The magnet half of a small power-off brake: a coil pulls a steel armature back against springs. Depths run rearward from the face that meets the armature; angles are seen from that face.

- Seat: a 50 mm bore with a step; the bore ends 1.4 behind the face, and the leads pass out behind it; a 0.46 mm shim lies between step and face. Four M2.5 x 6 cap screws from behind, on a 43.6 circle from 0°, threads 3.3 deep.
- Coil 32 x 25.8 x 4, two 0.6 mm leads leaving outward at 330°.
- Armature: ring 38.6 x 22.8 with two ears, 0.2 mm away when closed, guided through the ears by two 2 x 8 pins on a 41 circle at 60° and 240°, standing 3 proud.
- Eight springs, 2.5 across, 4.6 long when the brake is closed, 27 N together.
- A 22 mm shaft turns inside; the motor's winding begins 6.2 behind the face.

Yearly need: 1,500.

This part is a magnetic path first, so it is soft steel, S235: a turned ring with a coil groove, then milled and drilled, and zinc plated.

It is 5.5 mm thick, which leaves 0.7 mm to the winding. The groove runs from 25.6 to 32.2 mm and is 4.2 deep. The 1.3 mm floor beneath it passes flux through π × 25.6 × 1.3 = 105 mm², about the section of the inner pole ring, so neither chokes the other.

Spring pockets 4.4 mm deep leave the springs their 4.6 mm across the gap. They lie on a 35.8 mm circle, 0.45 mm outside the groove and under the armature. Turned to start at 37.5°, they leave the guide pins and the lead slot midway between neighbours. The slot is 3.4 wide and 3 deep. Screw heads sink 2.5 mm, flush with the back.

CAD program (build123d, mm):

```python
"""Brake body. Z = 0 is its back; the face that meets the armature is at z = 5.5."""

import math
from build123d import *

SLIP = 0.02
EDGE = (chamfer, 0.2)
LEAD_IN = (chamfer, 0.3)
M1_6, M2, M2_5, M3 = 1.6, 2, 2.5, 3
CLEAR = {M1_6: 1.8, M2: 2.2, M2_5: 2.7, M3: 3.5}
CAP_SINK_D = 4.8
PIN_HOLE = 2.03
BRAKE_D, BRAKE_BORE, BRAKE_T, BRAKE_CIRCLE, BRAKE_SCREWS = 50, 22.8, 5.5, 43.6, 4
BRAKE_SINK = 2.5
COIL_BORE, COIL_D, COIL_DEPTH, LEAD_SLOT_W, LEAD_SLOT = 25.6, 32.2, 4.2, 3.4, 3
GUIDE_CIRCLE = 41
GUIDE_ANGLE = 60
SPRING_CIRCLE, SPRINGS, SPRING_ANGLE = 35.8, 8, 37.5
SPRING_POCKET_D = 2.7
SPRING_POCKET = 4.4
BRAKE_LEAD = dict(angle=330, r=22.8, size=(4.5, 4.2, 1.6), notch=(-2, 2), wires=2, pitch=1.2, d=0.6)
BRAKE_OUTSIDE = [(BRAKE_D - SLIP, 0, LEAD_IN), (BRAKE_D - SLIP, BRAKE_T, LEAD_IN)]
BRAKE_INSIDE = [(BRAKE_BORE, 0, LEAD_IN), (BRAKE_BORE, BRAKE_T, EDGE)]


def polar(radius, angle, across=0):
    """x and y of a point on a ray, or to the left of it."""
    c, s = math.cos(math.radians(angle)), math.sin(math.radians(angle))
    return radius * c - across * s, radius * s + across * c


def circle_of(d, count, start=0):
    return [polar(d / 2, start + k * 360 / count) for k in range(count)]


BRAKE_SPOTS = circle_of(BRAKE_CIRCLE, BRAKE_SCREWS)
SPRING_SPOTS = circle_of(SPRING_CIRCLE, SPRINGS, SPRING_ANGLE)
GUIDE_SPOTS = circle_of(GUIDE_CIRCLE, 2, GUIDE_ANGLE)


def half_section(outside, inside):
    """The sketch that is revolved about Z."""
    corners = [*outside, *reversed(inside)]
    with BuildSketch(Plane.XZ) as section:
        Polygon(*[(d / 2, z) for d, z, *_ in corners], align=None)
        for d, z, *edge in corners:
            for shape_it, size in edge:
                shape_it(section.vertices().sort_by_distance((d / 2, z, 0))[0], size)
    return section.sketch


def annulus(outer, inner, z=0):
    with BuildSketch(Plane.XY.offset(z)) as ring:
        Circle(outer / 2)
        Circle(inner / 2, mode=Mode.SUBTRACT)
    return ring.sketch


def on_face(spots, z, from_below=False):
    return [Location((x, y, z), (180 * from_below, 0, 0)) for x, y in spots]


with BuildPart() as body:
    revolve(half_section(BRAKE_OUTSIDE, BRAKE_INSIDE), Axis.Z)
    extrude(annulus(COIL_D, COIL_BORE, BRAKE_T), -COIL_DEPTH, mode=Mode.SUBTRACT)
    with Locations(Location((*polar((COIL_D + COIL_BORE) / 4, BRAKE_LEAD["angle"]), BRAKE_T), BRAKE_LEAD["angle"])):
        Box(BRAKE_D, LEAD_SLOT_W, LEAD_SLOT, align=(Align.MIN, Align.CENTER, Align.MAX), mode=Mode.SUBTRACT)
    with Locations(*on_face(SPRING_SPOTS, BRAKE_T)):
        Hole(SPRING_POCKET_D / 2, SPRING_POCKET)
    with Locations(*GUIDE_SPOTS):
        Hole(PIN_HOLE / 2)
    with Locations(*on_face(BRAKE_SPOTS, 0, from_below=True)):
        CounterBoreHole(CLEAR[M2_5] / 2, CAP_SINK_D / 2, BRAKE_SINK)

result = body.part
```
